Users screw their own equipment to this plate, the uppermost of a mobile robot. It bears 20 kg, spread out, and a computer hangs under it. Fifty are needed a year, for dry indoor use.

Positions in mm from the centre, x left, y to the tail:

- Supports: four posts, 20 square, M5 threads, at (±155, ±71).
- Computer: 0.2 kg, on M4 standoffs at (±45, ±45).
- User's holes, 3.5: (±64, ±45), (±24, ±45), (±135, ±38).
- User's holes, 4: (±106, ±38), (±7, 50).
- User's holes, 6: (±112, 56); 5.5: (±109, ±152); 22: (98, 111).
- Cable openings: 76 × 42 at (0, 119) and 66 × 4 at (0, 158), long sides along x.
- Nothing beyond 250 from the centre.
- A sag of 2 under load is acceptable. People lift the robot by the edges.

Sag decides the thickness. Taken as a beam between the posts, 200 N over 310 mm gives 7.75 N m. The section through the middle is 402 mm wide, less 46 mm for the two cable openings. In 3.42 mm aluminium that means 11 MPa and about 1 mm of sag. Nose and tail overhang the posts by 130 mm and, by my estimate, sink some 0.7 mm more. That is close to the 2 mm allowed, so it is to be tested.

The plate is flat and full of holes that users may want moved, so it is laser-cut. It is an octagon 402 mm long. Its sides are cut back to x = ±166, which still covers the posts, whose outer faces lie at 165.

Post screws get 5.5 mm holes and the computer's screws 4.5 mm. The outline, both cable openings and every hole without a screw of the robot's own are chamfered 0.3 mm on both faces, for hands and cables. No hole is threaded or a press fit, so the plate is anodised all over without masking.

The model, in CadQuery:

```python
"""Top deck."""

import cadquery as cq

DECK_T = 3.42
TOP_PLAN = (201, 84, 196, 166, 72)
NOSE_R, EAR_R, CUT_BACK_R = 8, 2, 9
EDGE_BREAK = 0.3  # on the edges that a hand or a cable meets
CLEAR = {3: 3.4, 4: 4.5, 5: 5.5, 6: 6.6}  # clearance holes


def four(x, y, about=(0, 0)):
    """The corners of a rectangle."""
    return [(about[0] + i * x, about[1] + j * y) for j in (-1, 1) for i in (1, -1)]


TALL_POSTS = four(155, 71)  # the supports' four
OUTER_POSTS = four(109, 152)  # the user's four
TOP_HOLES = {3.5: four(64, 45) + four(24, 45) + four(135, 38), 4: four(106, 38) + [(-7, 50), (7, 50)], 6: [(-112, 56), (112, 56)], 22: [(98, 111)]}
TOP_OPEN_HOLES = {**TOP_HOLES, CLEAR[5]: OUTER_POSTS}  # no screw of the robot's own stands in these
TOP_WINDOW, TOP_WINDOW_Y = (76, 42), 119
TOP_SLOT, TOP_SLOT_Y = (66, 4), 158
COMPUTER_SCREWS = four(45, 45)


def deck_plate(half, nose, ear, back_x, back_y):
    quarter = [(nose, -half, NOSE_R), (ear, ear - half - nose, EAR_R), (back_x, -back_y, CUT_BACK_R)]
    side = [(x, y) for x, y, r in quarter] + [(x, -y) for x, y, r in reversed(quarter)]
    corners = side + [(-x, -y) for x, y in side]
    plate = cq.Workplane("XY").polyline(corners).close().extrude(DECK_T)
    for x, y, r in quarter:
        plate = (
            plate.edges("|Z")
            .filter(lambda e: abs(abs(e.Center().x) - abs(x)) < 0.01 and abs(abs(e.Center().y) - abs(y)) < 0.01)
            .fillet(r)
        )
    return plate


def drill(deck, d, places):
    """Round holes through the deck."""
    return deck.cut(cq.Workplane("XY").pushPoints(places).circle(d / 2).extrude(DECK_T))


window = (
    cq.Workplane("XY")
    .box(*TOP_WINDOW, DECK_T, centered=(True, True, False))
    .edges("|Z")
    .fillet(2)
    .translate((0, TOP_WINDOW_Y, 0))
)
slot = cq.Workplane("XY").center(0, TOP_SLOT_Y).slot2D(*TOP_SLOT).extrude(DECK_T)

deck = deck_plate(*TOP_PLAN).cut(window).cut(slot)
for d, places in TOP_OPEN_HOLES.items():
    deck = drill(deck, d, places)
deck = deck.faces("|Z").edges().chamfer(EDGE_BREAK)

# the holes under screw heads and posts keep sharp edges
deck = drill(deck, CLEAR[5], TALL_POSTS)
deck = drill(deck, CLEAR[4], COMPUTER_SCREWS)

result = deck
```
